- Cushions the end of travel of a robot's base axis.
- The pad lies in a curved pocket in the base, 9 mm wide and 12 mm deep. Measured from the robot's axis, the pocket's middle line has a 75 mm radius and runs 40 degrees to each side of straight ahead. Its ends are round, 4.5 mm in radius.
- A steel slider fills the middle of the pocket, 10 degrees to each side, and has flat radial ends. A pad fills the space on each side of it.
- When the arm reaches its limit, it pushes the slider against one pad. Rated torque is 72 N m.
- Some grease and water may get in.
- A pad crushed in a crash is replaced.
- 6,000 a year, two per robot.

At the 75 mm radius, 72 N m becomes 72 / 0.075 = 960 N. On a pad end 8 mm wide and 12 mm high that is 10 MPa. It calls for a hard, tough elastomer, so I use urethane of 95 Shore A. It must be a polyether type, as water slowly breaks down the polyester type.

The pad is flat, with one outline through its thickness, so a water jet cuts it from 12 mm sheet. In stock so hard and thick, a steel-rule die would bend and leave the sides hollow. No mould is needed, and a new pad is cheap, though the arm must be lifted off its base to fit it.

Urethane hardly changes volume: pressed on its end, it must swell sideways. The pad is therefore 8 mm wide in a 9 mm pocket. One end is cut radially and lies flat on the slider. The other is round and rests against the pocket's end. Along the arc the pad is about 44 mm long and fills the whole space, so the slider has no free run before it is cushioned. Turned over, the same pad fits the other side.

The model, in FreeCAD:

```python
"""J1 stop pad."""

import math
import FreeCAD as App
import Part
from FreeCAD import Vector


def polar(r, angle):
    return Vector(r * math.cos(math.radians(angle)), r * math.sin(math.radians(angle)), 0)


J1_STOP_R = 75
J1_STOP_PIN = 8
SLIDER_ANGLE, POCKET_ANGLE = 10, 40
J1_POCKET_DEPTH = 12


def pad_outline(r, width, start, end):
    """A pad is narrower than its groove, so that it can bulge; its nose is flat against J1's slider."""
    inner, outer = r - width / 2, r + width / 2
    middle = (start + end) / 2
    tip = polar(r, end) + polar(width / 2, end + 90)
    edges = [
        Part.LineSegment(polar(inner, start), polar(outer, start)).toShape(),
        Part.Arc(polar(outer, start), polar(outer, middle), polar(outer, end)).toShape(),
        Part.Arc(polar(outer, end), tip, polar(inner, end)).toShape(),
        Part.Arc(polar(inner, end), polar(inner, middle), polar(inner, start)).toShape(),
    ]
    return Part.Face(Part.Wire(edges))


outline = pad_outline(J1_STOP_R, J1_STOP_PIN, SLIDER_ANGLE, POCKET_ANGLE + math.degrees(0.5 / J1_STOP_R))

result = outline.extrude(Vector(0, 0, J1_POCKET_DEPTH))
Part.show(result)
```
